In a robot vacuum's dust bin, this part carries the filter under the hinged lid and swings up with it while the bin is emptied. Measured from the middle of the front edge of the bin's rebate, at its top, the rebate is 2 mm deep and 168.8 mm wide, its back is an arc of 159.9 mm radius centred 61.3 mm ahead, and a 62.4 mm wide latch bay cuts in from the back to 77 mm; a notch of the same depth opens each side of the rebate outward, from 27.2 to 38.4 mm behind the edge; the filter layers measure 110 × 54 × 10.5 mm, under lid ribs at 10.55 mm height that run from 12.4 to 66.4 mm behind the edge. The lid offers ledges 86.6 mm either side, 9 mm up and 32.4 mm behind, a 2 mm foam gasket, squeezed to 1.3 mm, seals round the edge, suction reaches 1,200 Pa, and the owner must free it by hand; 100,000 a year.

The frame is moulded in ABS, which is springy enough for clips. A 2 mm plate fills the rebate with 0.3 mm of play at the front and sides, and 0.6 mm at the back, since its rear edge moves back a little as it swings out. When the filter clogs, 1,200 Pa lifts its 59 cm² against the lid's ribs with 7 N, and the other 80 cm² of the plate with 10 N. That presses the plate against the gasket and takes load off the clips. With the lid open, the clips carry the filter, the frame and the push of the squeezed gasket. The lid squeezes a strip about 530 mm long and 1.3 mm wide; at 10 kPa, taken for soft foam, that is 7 N, or 3.5 N a clip, which stresses the arms by under 2 MPa.

A wall 1.6 mm thick and 9.5 mm high surrounds the filter. It ends 1 mm below the filter's top, so when suction lifts the filter, the lid's ribs, 0.05 mm above, stop the filter itself and do not meet plastic.

Six windows of 32.9 × 22.6 mm let the air in, about 75 % of the filter's area. The 2.4 mm bars between them support the layers when the fan is off.

Two clip arms, 10 mm wide and 1.6 mm thick, rise 12.5 mm outside the lid's ledges and hook over them by 0.6 mm. Their length lets fingers bend them. A window under each barb lets the mould form it without a slide.

The part in CadQuery (millimetres):

```python
"""Filter frame. It is clipped under the lid and swings up with it, so that the filter stays in while the bin is emptied.

Drawn from the robot's middle at floor level: the brief's datum lies at (0, -61.6, 50), and behind it is -y."""

import math
import cadquery as cq

WALL, RIB, THIN = 2.4, 2.0, 1.6
DRAFT = 0.5
LEAN = math.tan(math.radians(DRAFT))
GAP = 0.3
SHUT_DRAFT = 3  # of the edges along which a mould's halves shut on each other
FAR = 200  # beyond the body
BIN_Z = 23
LID_Z = 50
SIDE_R = 161.6
BIN_Y = -60
LID_X = 86
FILTER_X, FILTER_Y, FILTER_Z, FRAME_CLIP_Y, FRAME_CLIP_W, FRAME_CLIP_Z = 55, (-128, -74), 60.5, -94, 10, 59
LATCH_BOX_X = 32
LATCH_BOX_Y = -137.5
FILTER_MID_Y = sum(FILTER_Y) / 2


def side_r(z):
    """The radius of the side wall above the bin's floor."""
    return SIDE_R - (z - BIN_Z) * LEAN


def deck(play=0.0):
    """The filter frame lies in a rebate of the chamber's rim."""
    inset = 1.6 + play
    x, y = LID_X - inset, BIN_Y - inset
    latch_x, latch_y = LATCH_BOX_X - WALL + inset, LATCH_BOX_Y - WALL + inset
    chamber = (
        cq.Workplane("XY", origin=(0, 0, LID_Z - RIB))
        .polyline([
            (-x, y), (-x, -FAR), (-latch_x, -FAR), (-latch_x, latch_y),
            (latch_x, latch_y), (latch_x, -FAR), (x, -FAR), (x, y),
        ])
        .close()
        .extrude(RIB)
    )
    rim = cq.Workplane("XY", origin=(0, 0, LID_Z - RIB)).circle(side_r(LID_Z) - inset + 0.1).extrude(RIB)
    return chamber.intersect(rim)


def across(width, x0, x1, z):
    """The plan of a clip's feature on the side wall of the dust chamber."""
    return cq.Workplane("XY", origin=(LID_X + (x0 + x1) / 2, FRAME_CLIP_Y, z)).rect(x1 - x0, width)


def filter_outline(play=0.0):
    return (
        cq.Sketch()
        .rect(2 * (FILTER_X + play), FILTER_Y[1] - FILTER_Y[0] + 2 * play)
        .vertices()
        .fillet(3 + play)
    )


FILTER_PANES = (3, 2)


def frame_window():
    z0, z1 = LID_Z - RIB, FRAME_CLIP_Z + 0.05
    opening = across(6.4, -0.8, 2, z0).extrude(z1 - z0, taper=SHUT_DRAFT)
    return opening.intersect(across(FRAME_CLIP_W, -2, 1, z0).extrude(z1 - z0, taper=DRAFT))


barb = (
    cq.Workplane("XZ", origin=(LID_X, FRAME_CLIP_Y + 2.5, FRAME_CLIP_Z + 0.05))
    .polyline([(1.3, 0), (0, 0), (0, 0.5), (1.3, 3.4)])
    .close()
    .extrude(5)
)
clip = (
    across(FRAME_CLIP_W, -3, WALL, LID_Z - RIB)
    .extrude(RIB)
    .union(across(FRAME_CLIP_W, WALL - THIN, WALL, LID_Z).extrude(FRAME_CLIP_Z + 3.5 - LID_Z, taper=DRAFT))
    .union(barb)
    .cut(frame_window())
)

filter_plane = cq.Plane(origin=(0, FILTER_MID_Y, LID_Z))
collar = cq.Workplane(filter_plane).placeSketch(filter_outline(THIN + 0.1)).extrude(FILTER_Z - 1 - LID_Z, taper=DRAFT)
seat = cq.Workplane(filter_plane).placeSketch(filter_outline(0.1)).extrude(FILTER_Z - LID_Z, taper=-DRAFT)

width, length = (2 * FILTER_X - 4) / FILTER_PANES[0], (FILTER_Y[1] - FILTER_Y[0] - 4) / FILTER_PANES[1]
pane = cq.Sketch().rect(width - 2.4, length - 2.4).vertices().fillet(1.5)
panes = cq.Workplane(filter_plane).rarray(width, length, *FILTER_PANES).placeSketch(pane).extrude(-RIB)

frame = (
    deck(GAP)
    .union(clip)
    .union(clip.mirror("YZ"))
    .union(collar)
    # the corner in which the collar stands on the deck
    .edges(cq.selectors.BoxSelector(
        (-FILTER_X - 3, FILTER_Y[0] - 3, LID_Z - 0.1),
        (FILTER_X + 3, FILTER_Y[1] + 3, LID_Z + 0.1),
        boundingbox=True,
    ))
    .fillet(THIN / 2)
    .cut(seat)
    .cut(panes)
)

result = frame
```
